Design the housing of a Cat 6 panel jack. Datum: front face (y), underside (z), centreline.

- Panel: edge 1.5 to 1.6 mm thick, front at y 8.15; opening 14.7 x 19.3 to 19.6, lower edge at z 0; the jack's own face 14.5 x 16. Fitted from behind by hand, 40 N at most; released without tools.
- Plug: IEC 60603-7, underside at z 4.05, pulled with 50 N.
- Eight contacts, 1.02 pitch, above z 6.5. Tips 0.36 wide end alternately at y 1.8, z 12.1 and y 1.3, z 12.4; they slope 28° and rise 1.7.
- Contact carrier 10.8 x 10, front at y 15.8; it pushes up, and forward at its lower edge, with 15 N.
- Board 12 x 15.4, front at y 18. Both centred at z 9.15.
- Rear block against y 23.5: four lugs, 0.55 proud of 12 width, 3.2 high at z 9.15 ± 3.9, catching at y 20.95.

Punch blows: 150 N forward. V-0, indoors, 2,000,000 a year.

The panel latch picks the material. It must sink 1.35 mm in the lowest opening, so I mould it in unfilled V-0 polycarbonate. Arm and post are both 1 mm thick, and a trench behind the post lets it bend too: about 12 N and 2% strain.

Below, two feet hook the panel's front. A stop between them and two side ribs stand 1.75 mm behind the hooks. The stop leans back 20° so the jack can swing in.

The plug's latch catches on two shoulders 2.4 mm behind the face. Over the port, a comb with 0.54 mm slots and funnels guides the contact tips.

The rear rooms step outward, so everything loads from behind. A ledge at y 18 seats the board. One pair of ribs stands before the carrier's lower edge and one pair over its top. Four windows, 2 x 3.7 mm, take the lugs.

Draft is 0.5°, but 3° on the lower stop's sides and on the rooms that break into the port, where mould steel meets steel. Two shallow round marks sit behind one rib.

CAD program (CadQuery, mm):

```python
"""Housing."""

import cadquery as cq
from math import cos, radians, tan

DRAFT = 0.5
SLOPE = tan(radians(DRAFT))
SHUT_OFF = 3  # lean of the edges along which the mould's halves shut on each other
PLAY = 0.1  # a side, between mouldings
WIDTH, NOSE_H, LENGTH = 14.5, 16, 23.5
HOOK_Y, STOP_Y = 8.15, 9.9
SHOULDER_Y, SHOULDER_H = 7.6, 17.2
STEP_Y, REAR_H = 16.2, 18.4
EDGE_R, BLEND_R = 0.3, 1
RIB_OUT, RIB_L, RIB_Z, RIB_TOP = 1, 1.4, 9.6, 16
MARK_D, MARK_DEPTH, MARK_Y, MARK_Z = 1.2, 0.15, 13.7, (9.7, 13.3)
FOOT_W, FOOT_H, FOOT_Y, FOOT_LAND = 11.8, 1.5, 5.5, 0.6  # the fixed hook
HEEL_W, HEEL_L, HEEL_LAND, HEEL_LEAN = 4.6, 3.5, 0.8, 20  # the stop behind the fixed hook, which the jack swings in on
LATCH_ROOT_W, LATCH_TIP_W = 10.6, 5.4
LATCH_TIP_Y, LATCH_ROOT_Y = 5.9, 15.2
LATCH_TOP = 19.55
LATCH_R = 0.5
LATCH_T = 1
BARB_H, BARB_LAND = 1.1, 0.3
TIP_LAND, ARCH_R = 0.15, 6  # the arched ramp starts under the edge of the lowest opening and flattens toward the crest
TRENCH_W, TRENCH_L = 11.8, 1  # frees the latch's post, so that it bends with the arm
WINDOW_Y, WINDOW_L, WINDOW_H, WINDOW_PITCH, CORNER_R = 20, 2, 3.7, 7.8, 0.2
PORT_W, PORT_H, PORT_Z, LEAD_IN = 11.9, 6.8, 7.45, 0.1
KEY_W, KEY_Z, TAB_W, TAB_Z, CATCH_Y = 6.3, 2.3, 4.06, 0.7, 2.4
PORT_D = CATCH_Y + 6.5  # the plug's stop, 0.5 behind the longest plug
CHANNEL_Z, THROAT_Z, THROAT_TOP = 1.4, 3.6, 6.4  # room for the plug's latch and nose
WAYS, PITCH = 8, 1.02
COMB_Y, MIDDLE_Y, CARRIER_Y, SEAT_Y = 2.9, 10.3, 15.8, 18
COMB_SLOT_W, TIP_ROOM, TIP_STROKE, COMB_LEAD, TOOTH_LAND = 0.54, 0.2, 2, 0.3, 0.1
BAY_W, BAY_Z, BAY_TOP, ATTIC_W, ATTIC_Z, ATTIC_TOP = 8.4, 8.9, 14.6, 10.8, 11.95, 14
MIDDLE_W, MIDDLE_Z, MIDDLE_TOP, GUIDE_X, GUIDE_H, GUIDE_LAP = 11, 1.7, 16, 4.6, 1.2, 1.1
REAR_W, REAR_ROOM_H, AXIS_Z = 12.2, 15.6, 9.15
CORING, CORING_X, CORING_Y, CORING_Z, ROOM_R = 1.2, 4.8, 1.2, 2.4, 0.25
STRIP_T = 0.38
ODD_TIP_Y = 1.8
EVEN_TIP_Y = 1.3
CROWN_Y = 6.8
CROWN_Z = 9.45
RAMP_ANGLE = 28
CARRIER_H = 10
CONTACT_X = [(way - (WAYS - 1) / 2) * PITCH for way in range(WAYS)]  # ways 1 to 8
PORT_ROOMS = [(COMB_Y, BAY_W, BAY_Z, BAY_TOP), (CATCH_Y, KEY_W, THROAT_Z, THROAT_TOP)]
POST_FOOT = SHOULDER_H + (STEP_Y - STOP_Y) * SLOPE


def both_sides(half):
    """The corners of an outline that is symmetric about x = 0."""
    return [*half, *[(-x, y) for x, y in reversed(half)]]


def ramp_z(y):
    """Height of the middle of a contact's ramp."""
    return CROWN_Z + (CROWN_Y - y) * tan(radians(RAMP_ANGLE))


def make_bar(outline, width):
    """A bar with the given side view, centred on x = 0."""
    return cq.Workplane("YZ", origin=(-width / 2, 0, 0)).polyline(outline).close().extrude(width)


def make_port():
    """The room that the plug's body takes."""
    grow = 2 * PORT_D * SLOPE
    return (
        cq.Workplane("XZ", origin=(0, PORT_D, PORT_Z))
        .rect(PORT_W, PORT_H)
        .workplane(offset=PORT_D)
        .rect(PORT_W + grow, PORT_H + grow)
        .loft(ruled=True)
    )


def make_room(y, width, floor, top, x=0, lean=DRAFT):
    """A room of the housing that starts at y and widens to the rear."""
    depth = LENGTH - y
    grow = depth * tan(radians(lean))
    start = cq.Sketch().rect(top - floor, width).vertices().fillet(ROOM_R)
    end = cq.Sketch().rect(top - floor + 2 * grow, width + 2 * grow).vertices().fillet(ROOM_R + grow)
    return (
        cq.Workplane("ZX", origin=(x, y, (floor + top) / 2))
        .placeSketch(start, end.moved(cq.Location(cq.Vector(0, 0, depth))))
        .loft(ruled=True)
    )


def make_latch_plan():
    """Top view of the panel latch, which narrows toward its barb."""
    half = [(LATCH_TIP_W / 2, LATCH_TIP_Y), (LATCH_ROOT_W / 2, LATCH_ROOT_Y), (LATCH_ROOT_W / 2, STEP_Y + TRENCH_L)]
    return cq.Workplane("XY").polyline(both_sides(half)).close()


def make_heel_plan(end):
    """The lane from between the feet of the fixed hook back to y = end, whose leaning sides are those of the stop."""
    half = [(HEEL_W / 2, HOOK_Y), (HEEL_W / 2 - (end - HOOK_Y) * tan(radians(SHUT_OFF)), end)]
    return cq.Workplane("XY").polyline(both_sides(half)).close()


def make_latch():
    """The panel latch: post, arm, barb and ramp."""
    top = LATCH_TOP - (STEP_Y - HOOK_Y) * SLOPE
    root = top - LATCH_T - (STEP_Y - LATCH_ROOT_Y) * SLOPE
    tip = root + (LATCH_ROOT_Y - LATCH_TIP_Y) * SLOPE
    crest, toe, heel = (HOOK_Y - BARB_LAND, LATCH_TOP + BARB_H), LATCH_ROOT_Y - LATCH_R - PLAY, STEP_Y + LATCH_R + PLAY
    fore = POST_FOOT - (STEP_Y - LATCH_ROOT_Y) * SLOPE
    latch = (
        cq.Workplane("YZ", origin=(-LATCH_ROOT_W / 2, 0, 0))
        .moveTo(*crest)
        .radiusArc((LATCH_TIP_Y, tip + TIP_LAND), -ARCH_R)
        .polyline(
            [
                (LATCH_TIP_Y, tip),
                (LATCH_ROOT_Y, root),
                (LATCH_ROOT_Y, fore),
                (toe, POST_FOOT - (STEP_Y - toe) * SLOPE),
                (toe, SHOULDER_H - PLAY),
                (heel, SHOULDER_H - PLAY),
                (heel, POST_FOOT),
                (STEP_Y, POST_FOOT),
                (STEP_Y, top),
                (HOOK_Y, LATCH_TOP),
                (HOOK_Y, LATCH_TOP + BARB_H),
            ],
            includeCurrent=True,
        )
        .close()
        .extrude(LATCH_ROOT_W)
    )
    for corner, radius in (
        ((STEP_Y, top), LATCH_R + LATCH_T),
        ((LATCH_ROOT_Y, root), LATCH_R),
        ((LATCH_ROOT_Y, fore), LATCH_R),
        ((STEP_Y, POST_FOOT), LATCH_R),
        (crest, EDGE_R),
    ):
        latch = latch.edges(cq.selectors.NearestToPointSelector((0, *corner))).fillet(radius)
    return latch.intersect(make_latch_plan().extrude(LATCH_TOP + BARB_H))


def make_heel():
    """The stop between the feet of the fixed hook."""
    lean = tan(radians(HEEL_LEAN))
    outline = [
        (STOP_Y - PLAY * lean, PLAY),
        (STOP_Y + FOOT_H * lean, -FOOT_H),
        (STOP_Y + FOOT_H * lean + HEEL_LAND, -FOOT_H),
        (STOP_Y + HEEL_L, PLAY),
    ]
    return make_bar(outline, HEEL_W).intersect(make_heel_plan(LENGTH).extrude(NOSE_H, both=True))


def make_comb_slot(tip):
    """The room for a contact's tip: higher than its whole stroke, with a sloping floor that it presses on and a funnel behind."""
    under = STRIP_T / 2 / cos(radians(RAMP_ANGLE))
    front, throat, top = tip - TIP_ROOM, COMB_Y - COMB_LEAD, ramp_z(tip) + TIP_STROKE
    outline = [
        (front, ramp_z(front) - under),
        (throat, ramp_z(throat) - under),
        (COMB_Y, ramp_z(COMB_Y) - under - COMB_LEAD / 2),
        (COMB_Y, top),
        (front, top),
    ]
    half = [(COMB_SLOT_W / 2, front), (COMB_SLOT_W / 2, throat), ((PITCH - TOOTH_LAND) / 2, COMB_Y)]
    plan = cq.Workplane("XY").polyline(both_sides(half)).close().extrude(top)
    return make_bar(outline, PITCH).intersect(plan)


# Body, drafted both ways from the hooks
profile = [
    (0, HOOK_Y * SLOPE),
    (HOOK_Y, 0),
    (LENGTH, (LENGTH - HOOK_Y) * SLOPE),
    (LENGTH, REAR_H - (LENGTH - STEP_Y) * SLOPE),
    (STEP_Y, REAR_H),
    (STEP_Y, POST_FOOT),
    (STOP_Y, SHOULDER_H),
    (SHOULDER_Y, NOSE_H + SHOULDER_Y * SLOPE),
    (0, NOSE_H),
]
housing = (
    make_bar(profile, WIDTH)
    .edges("|X")
    .edges(cq.selectors.BoxSelector((-WIDTH, SHOULDER_Y - PLAY, NOSE_H), (WIDTH, STOP_Y + PLAY, REAR_H)))
    .fillet(BLEND_R)
)
# All edges of the front and the sides, but not those of the rear
housing = housing.edges("<Y or (not (|X or >Y))").fillet(EDGE_R)

# Latch, with a trench behind its post
trench = (
    cq.Workplane("XY", origin=(0, STEP_Y, POST_FOOT))
    .box(TRENCH_W, 2 * TRENCH_L, REAR_H, centered=(True, True, False))
    .edges("|X")
    .fillet(EDGE_R)
)
housing = housing.cut(trench).union(make_latch())

# Fixed hook in two feet, and the stop between them
foot = (
    cq.Workplane("YZ", origin=(HEEL_W / 2, 0, 0))
    .polyline([(FOOT_Y, PLAY), (HOOK_Y - FOOT_LAND, -FOOT_H), (HOOK_Y, -FOOT_H), (HOOK_Y, PLAY)])
    .close()
    .extrude((FOOT_W - HEEL_W) / 2)
)
housing = housing.union(foot).union(foot.mirror("YZ")).union(make_heel())

# Stop ribs
side, sunk = WIDTH / 2, WIDTH / 2 - EDGE_R
rib = (
    cq.Workplane("XZ", origin=(0, STOP_Y, 0))
    .polyline([(sunk, RIB_Z), (side + RIB_OUT, RIB_Z), (side + RIB_OUT, RIB_TOP), (sunk, SHOULDER_H - PLAY)])
    .close()
    .extrude(-RIB_L)
)
housing = housing.union(rib).union(rib.mirror("YZ"))

# Two shallow marks behind the near rib
marks = (
    cq.Workplane("YZ", origin=(-WIDTH / 2, 0, 0))
    .pushPoints([(MARK_Y, z) for z in MARK_Z])
    .circle(MARK_D / 2)
    .extrude(MARK_DEPTH)
)
housing = housing.cut(marks)

# Port, with the two steps for the plug's latch
key = cq.Workplane("XY", origin=(0, 0, KEY_Z)).box(KEY_W, CATCH_Y, PORT_Z - KEY_Z, centered=(True, False, False))
tab = make_bar([(0, TAB_Z), (CATCH_Y, CHANNEL_Z), (CATCH_Y, PORT_Z), (0, PORT_Z)], TAB_W)
housing = housing.cut(make_port()).cut(key).cut(tab)
housing = housing.faces("<Y").wires(cq.selectors.LengthNthSelector(0)).edges().chamfer(LEAD_IN)

# Rooms that open to the rear: start, width, floor, top and middle
for sizes in (
    (SEAT_Y, REAR_W, AXIS_Z - REAR_ROOM_H / 2, AXIS_Z + REAR_ROOM_H / 2),  # board and block
    (MIDDLE_Y, MIDDLE_W, MIDDLE_Z, MIDDLE_TOP),  # carrier
    (COMB_Y, ATTIC_W, ATTIC_Z, ATTIC_TOP),  # coring over the port
    (CATCH_Y, KEY_W, CHANNEL_Z, (THROAT_Z + THROAT_TOP) / 2),  # plug's latch
    *[(CORING_Y, CORING, CORING_Z - CORING / 2, CORING_Z + CORING / 2, s * CORING_X) for s in (-1, 1)],  # coring of the ledges
):
    housing = housing.cut(make_room(*sizes))
for sizes in PORT_ROOMS:
    housing = housing.cut(make_room(*sizes, lean=SHUT_OFF))

# Ribs for the carrier: the lower pair stands before it, the upper pair over it
for floor, height, end in (
    (AXIS_Z - CARRIER_H / 2, GUIDE_H, CARRIER_Y),
    (AXIS_Z + CARRIER_H / 2, 2 * GUIDE_H, CARRIER_Y + GUIDE_LAP),
):
    guide = (
        cq.Workplane("ZX", origin=(GUIDE_X, MIDDLE_Y, floor))
        .rect(height, GUIDE_H, centered=False)
        .extrude(end - MIDDLE_Y, taper=DRAFT)
    )
    housing = housing.union(guide).union(guide.mirror("YZ"))

# Comb over the port
for tip, ways in ((ODD_TIP_Y, CONTACT_X[0::2]), (EVEN_TIP_Y, CONTACT_X[1::2])):
    slot = make_comb_slot(tip)
    for x in ways:
        housing = housing.cut(slot.translate((x, 0, 0)))

# Windows for the block's lugs
windows = (
    cq.Workplane("YZ", origin=(0, WINDOW_Y, AXIS_Z))
    .rarray(1, WINDOW_PITCH, 1, 2)
    .box(WINDOW_L, WINDOW_H, 2 * WIDTH)
    .edges("|X")
    .fillet(CORNER_R)
)
housing = housing.cut(windows)

result = housing
```
